Operators of a tape packing machine should see its turning reels without opening the cabinet, so each of the two front doors, of 1.5 mm steel sheet, has a window 358 mm wide and 458 mm high that this part closes from behind. Measured from the window's middle, ten M4 studs stand on the door's back: six at 189 mm to either side, at heights of 0 and ±179 mm, and four at 94.5 mm to either side, at heights of ±239 mm; each is 12 mm long with a foot 5.5 mm wide, and takes a nut with a 12 mm washer, together 6 mm high, tightened to 0.5 N m. The room ends at the door pull, 223 mm toward the latch, and at the door's folded edges, 276 mm toward the hinge and 306 mm up and down; the hall is dry and indoors, and 120 are needed a year.

This is a clear, flat cover that must hang on ten studs without cracking. I laser cut it from 4 mm acrylic, which at 120 a year needs no tool, and leave the masking paper on to protect the faces until the pane is fitted. It is peeled off just before, as it would hide the reels and the washers would trap it.

The pane is 398 x 498 mm, so it laps the window by 20 mm all round. The studs run along the middle of that lap, and each 12 mm washer keeps 4 mm from both the pane's edge and the window's. With the nut and washer, 4 mm of acrylic uses 10 of the stud's 12 mm.

The holes are 7 mm, which leaves 0.75 mm round the studs' feet. Acrylic grows more than steel: over 15 °C the farthest hole, 260 mm from the middle, moves 260 x 0.000058 x 15 = 0.23 mm. A tight hole would load the pane there. A welded stud can also stand 0.3 mm off its place and a laser cut hole 0.1 mm, so 0.63 mm is needed in all. Holes of 6 mm would leave 0.25 mm, up to 0.38 mm short of room, and the pane could jam on the feet or crack.

At 0.5 N m a nut pulls about 625 N, and the washer spreads it over 75 mm², or 8.4 MPa, which acrylic bears easily. The corners are rounded to 5 mm.

The model, in OpenSCAD:

```openscad
// Cabinet pane.

$fn = 96;

PANE = 4;
PANE_LAP = 20;
STUD_EDGE = 10;

window = [358, 458];    // width, height
corner_r = 5;
hole_d = 7;             // 0.75 clear round the studs' 5.5 feet, for growth and misplaced studs

size = [for (s = window) s + 2 * PANE_LAP];

// Stud pitches across the width and the height
w = window[0] + 2 * (PANE_LAP - STUD_EDGE);
h = window[1] + 2 * (PANE_LAP - STUD_EDGE);
side_pitch = floor(3 * h / 8);
end_pitch = floor(w / 2);

stud_points = concat(
    [for (x = [-w / 2, w / 2], z = [-side_pitch, 0, side_pitch]) [x, z]],
    [for (x = [-end_pitch / 2, end_pitch / 2], z = [-h / 2, h / 2]) [x, z]]
);

// A rectangle with corners of radius r
module rounded_rectangle(size, r) {
    offset(r = r)
        square([size[0] - 2 * r, size[1] - 2 * r], center = true);
}

module pane() {
    translate([0, PANE, 0])
        rotate([90, 0, 0])
            linear_extrude(height = PANE)
                difference() {
                    rounded_rectangle(size, corner_r);
                    for (p = stud_points)
                        translate(p)
                            circle(d = hole_d);
                }
}

pane();
```
